- Supports one side rail of a roller table on which a crane sets down steel.
- Datum: shop floor, and the plane of the rail's upright web.
- The rail's underside is 520 mm up; its flange reaches 60 mm outward from the web plane.
- Below is a foot plate with its top at 10 mm. Its anchor bolt (M16) stands 44 mm outward from the web plane, on the leg's centreline, and must stay within reach of a spanner.
- Load: half of a 5 t piece, doubled for a hard set-down, so 49 kN down, 30 mm outward from the web plane.
- Dry hall with steel dust and stray shot.
- 560 a year.

With 560 a year and a plain straight load, a sawn length of stock section is the cheapest answer. The question is which section. A square tube under the rail would stand on top of the anchor. A channel with its back in line with the rail's web leaves the anchor between its flanges, open to the outside.

I take a 120 × 55 × 6 channel in S235, cut to 510 mm to fill the height between foot plate and rail. Its web stands right under the rail's web, and its 55 mm flanges stay under the 60 mm rail flange. There is 108 mm between the flanges for the nut and a spanner.

The section has 1,308 mm², so 49 kN gives 37 MPa. Acting 15 mm off the section's centre, it adds 78 MPa in bending. At this length it is far too stocky to buckle. Both ends are square cuts for welding, shot doesn't lodge in an open section, and the leg is painted.

The model, in CadQuery:

```python
"""Table leg, drawn lying down: y is the height above the shop floor.

The plane of the rail's web is x = 0, with outward toward -x. The leg's centreline is at z = -60.
"""

import cadquery as cq

RAIL_TOP = 660
RAIL = (140, 60, 8)
RAIL_LOW = RAIL_TOP - RAIL[0]
TABLE_LEG = (120, 55, 6)
FOOT_T = 10


def channel(size):
    """A channel's section: back on u = 0, flanges toward -u, top on v = 0."""
    h, w, t = size
    return [(0, 0), (-w, 0), (-w, -t), (-t, -t), (-t, t - h), (-w, t - h), (-w, -h), (0, -h)]


result = (
    cq.Workplane("XZ", origin=(0, FOOT_T, 0))
    .polyline(channel(TABLE_LEG))
    .close()
    .extrude(FOOT_T - RAIL_LOW)
)
```
